- Connects a gate valve's flat case to the chamber, and gives the gate's rubber ring a face to seal on.
- Heights count outward from the case's back, on which the flange rests.
- Case: wall 2.3 mm thick with a 50.5 mm hole. Tools reach the inside through a 38.1 mm opening in the opposite wall, or from the case's open rear end.
- Chamber side: CF40 to ISO 3669, with its face at 12.9 mm. Outside 69.9 mm, recess 48.3 mm, knife edge 41.9 mm, six 1/4-28 screws on 58.7 mm, entered from the chamber's side.
- Gate: a 2.5 mm cord on a 42 mm circle, pressed on with 650 N. The sealing face must lie at -2.8 mm, within 0.03 mm.
- Clear passage: 38 mm.
- Vacuum to 1e-11 mbar, helium leak-tested; baked at 200 °C.
- Quantity: 600 a year.

Two sealing faces share this flange, and joining it to the case must spoil neither. It is turned from 304L, which welds cleanly to a stainless case, then drilled and tapped.

The seat is a flat ring from 38.1 to 45.5 mm in diameter, wider than the cord on both sides. It stands 0.5 mm proud of the case's inner wall, so a lap can reach it after welding.

The weld runs round a 50.4 mm lip inside the case. The lip ends 0.3 mm short of the inner wall, which keeps the seam low. A groove 1.5 mm wide and 2.3 mm deep, counted from the seat's face, parts lip from seat. It leaves a lip about 1 mm thick, and keeps the weld's heat and pull off the seat.

On the chamber side the knife edge lies 0.65 mm under the face, so it is safe when the flange is laid down. Grooves 0.6 mm deep let helium in from the rim and stop just above the knife's tip.

CAD program (CadQuery, mm):

```python
"""Seat flange. It is welded on a sunk lip, through the opposite port. A groove keeps heat and pull off the raised seat, which is lapped afterwards."""

from math import radians, tan
import cadquery as cq

EDGE = 0.4
BORE = 38.1
CF_D = 69.9
CF_T = 12.9
CF_CIRCLE = 58.7
CF_TAP = 6.35
RECESS_D, RECESS_DEPTH, KNIFE_D, KNIFE_DEPTH, KNIFE_ANGLE = 48.3, 1.2, 41.9, 0.65, 20
ROOT_R = 0.5  # a ball mill cuts the root behind the knife
SPIGOT_D, SEAT_D, SEAT_H, LIP_SINK, RELIEF_W, RELIEF_DEPTH = 50.5, 45.5, 0.5, 0.3, 1.5, 2.3
LEAK_W, LEAK_DEPTH = 3, 0.6
CASE_H = 25
ROOM_H = 20.4
WALL = (CASE_H - ROOM_H) / 2
PLAY = 0.04
SIDE_PLAY = 0.1


def turned(*corners):
    """A solid of revolution about z, from (diameter, z) corners."""
    return (
        cq.Workplane("XZ")
        .polyline([(d / 2, z) for d, z in corners])
        .close()
        .revolve(360, (0, 0, 0), (0, 1, 0))
    )


KNIFE = [(KNIFE_D - 0.4, CF_T - RECESS_DEPTH), (KNIFE_D, CF_T - KNIFE_DEPTH),
         (RECESS_D, CF_T - KNIFE_DEPTH - (RECESS_D - KNIFE_D) / 2 * tan(radians(KNIFE_ANGLE))), (RECESS_D, CF_T)]
SEAT_Z, LIP_Z = -WALL - SEAT_H, LIP_SINK - WALL
SEAT_SPIGOT = [(SEAT_D, SEAT_Z), (SEAT_D, LIP_Z), (SPIGOT_D - SIDE_PLAY, LIP_Z), (SPIGOT_D - SIDE_PLAY, 0)]


def cf_flange(spigot):
    body = turned((BORE, CF_T - RECESS_DEPTH), *KNIFE, (CF_D - 2 * EDGE, CF_T), (CF_D, CF_T - EDGE), (CF_D, EDGE),
                  (CF_D - 2 * EDGE, 0), *spigot[::-1], (BORE, spigot[0][1]))
    body = body.edges().filter(lambda e: abs(e.Center().z - KNIFE[2][1]) < PLAY).fillet(ROOT_R)
    top = cq.Workplane("XY", origin=(0, 0, CF_T))
    return (
        body.copyWorkplane(top)
        .polarArray(CF_CIRCLE / 2, 30, 360, 6)
        .hole(CF_TAP)
        .copyWorkplane(top)
        .rect(2 * CF_D, LEAK_W)
        .cutBlind(-LEAK_DEPTH)  # helium grooves
    )


relief = (
    cq.Workplane("XY", origin=(0, 0, SEAT_Z))
    .circle(SEAT_D / 2 + RELIEF_W)
    .circle(SEAT_D / 2)
    .extrude(RELIEF_DEPTH)
)

result = cf_flange(SEAT_SPIGOT).cut(relief)
```
